- Job: hold a robot's cable harness still at six places, so that the free loops between them do the moving.
- The cables lie in a slit rubber insert, 100 mm wide and 38.5 mm high when free. It must be pressed down to 37 mm to grip.
- The insert has lips at its four corners, 25 mm apart along the cables, which reach round the part and keep it from sliding.
- The seat is flat, with two M6 threads 134 mm apart, one on either side of the insert.
- The harness weighs under 25 kg in all, so each place bears about 40 N at rest and more in fast moves.
- The part is pushed onto the insert before both go to the seat.
- Dry and dusty, under a cloth cover.
- 720 a year.

A bridge with two feet does the whole job in one piece of sheet. I choose 2 mm galvanised steel, which needs no paint. It is laser cut and folded four times, feet first and then the bridge, with 2 mm inside radii.

Inside, the bridge is 100 by 37 mm. Screwing the feet flat on the seat therefore sets the 1.5 mm squeeze by itself, whatever the fitter's hand. The strip is 25 mm wide and fits between the insert's lips.

Each foot has a 6.6 mm hole, 15 mm outside the leg. That keeps the screw's 10 mm head clear of the bend. Beyond the hole the foot runs on for 12 mm, which makes the clamp 158 mm long. The shape is symmetrical, so it cannot be fitted the wrong way round.

The part in CadQuery (millimetres):

```python
"""Harness clamp."""

import cadquery as cq

CLEAR = 6.6  # M6
CLAMP, CLAMP_T, CLAMP_W, CLAMP_SPAN = (100, 37), 2, 25, 134

(w, h), t = CLAMP, CLAMP_T
end = CLAMP_SPAN / 2 + 12

half = [(end, 0), (end, t), (w / 2 + t, t), (w / 2 + t, h + t)]
inside = [(w / 2, h), (w / 2, 0)]
outline = half + [(-x, y) for x, y in half[::-1]] + [(-x, y) for x, y in inside[::-1]] + inside


def corners(*points):
    """Picks the edges along Z that stand at (+-x, y)."""
    return lambda e: any(
        abs(abs(e.Center().x) - x) < 0.01 and abs(e.Center().y - y) < 0.01 for x, y in points
    )


# Sheet, centred on z = 0
result = cq.Workplane("XY").polyline(outline).close().extrude(CLAMP_W / 2, both=True)

# Bends: outer and inner radius
result = result.edges("|Z").filter(corners((w / 2, 0), (w / 2 + t, h + t))).fillet(2 * t)
result = result.edges("|Z").filter(corners((w / 2 + t, t), (w / 2, h))).fillet(t)

# Screw holes in the feet
holes = cq.Workplane("XZ").rarray(CLAMP_SPAN, 1, 2, 1).circle(CLEAR / 2).extrude(-CLAMP_T)
result = result.cut(holes)
```
